- Gives a bottle's thin wall enough thread to hold a shut-off tap; used on a petrol bottle and a fog-liquid bottle.
- Bottle: HDPE, 3 mm wall, flat underneath over a width of 42 mm. The hole for the boss is free to choose. The joint must never leak.
- Datum: the tap's axis, on the outside of the wall.
- Tap: M10 x 1.5 thread, 11 mm long, under a shoulder 22 mm across with its own seal.
- On one bottle, a cradle's edge is 15 mm from the axis, level with the boss.
- The tap weighs 35 g, is turned by hand and shakes with an engine.
- Needed: 400 a year, two per machine.

A 3 mm wall holds two turns of an M10 thread, too few for a tap that is worked by hand. The boss adds 10 mm outside, and with its pilot in the wall it is 13 mm long, so all 11 mm of the tap's thread engage.

It is HDPE, like the bottle, so that it can be spin welded, and it is turned and tapped from rod in one simple shape. The 18 mm pilot fills the hole in the wall and centres the boss while it spins.

Outside it measures 24 mm. That gives the 22 mm shoulder a full face to seal on, leaves a weld ring 3 mm wide round the pilot, and keeps 3 mm away from the cradle. The wall round the thread is 7 mm thick, which suits a soft plastic under a tightened tap.

The part in OpenSCAD (millimetres):

```openscad
// Tap boss.

$fn = 96;

TANK_WALL = 3;
TAP_BOSS = [24, 10, 18];  // diameter, height, pilot diameter
TAP_THREAD = 10;

// A tapped boss; z = 0 lies on the wall that it is welded to.
module weld_boss(d, height, pilot_d, pilot_l, bore) {
    rotate_extrude()
        polygon([
            [bore / 2, -pilot_l],
            [pilot_d / 2, -pilot_l],
            [pilot_d / 2, 0],
            [d / 2, 0],
            [d / 2, height],
            [bore / 2, height]
        ]);
}

weld_boss(TAP_BOSS[0], TAP_BOSS[1], TAP_BOSS[2], TANK_WALL, TAP_THREAD);
```
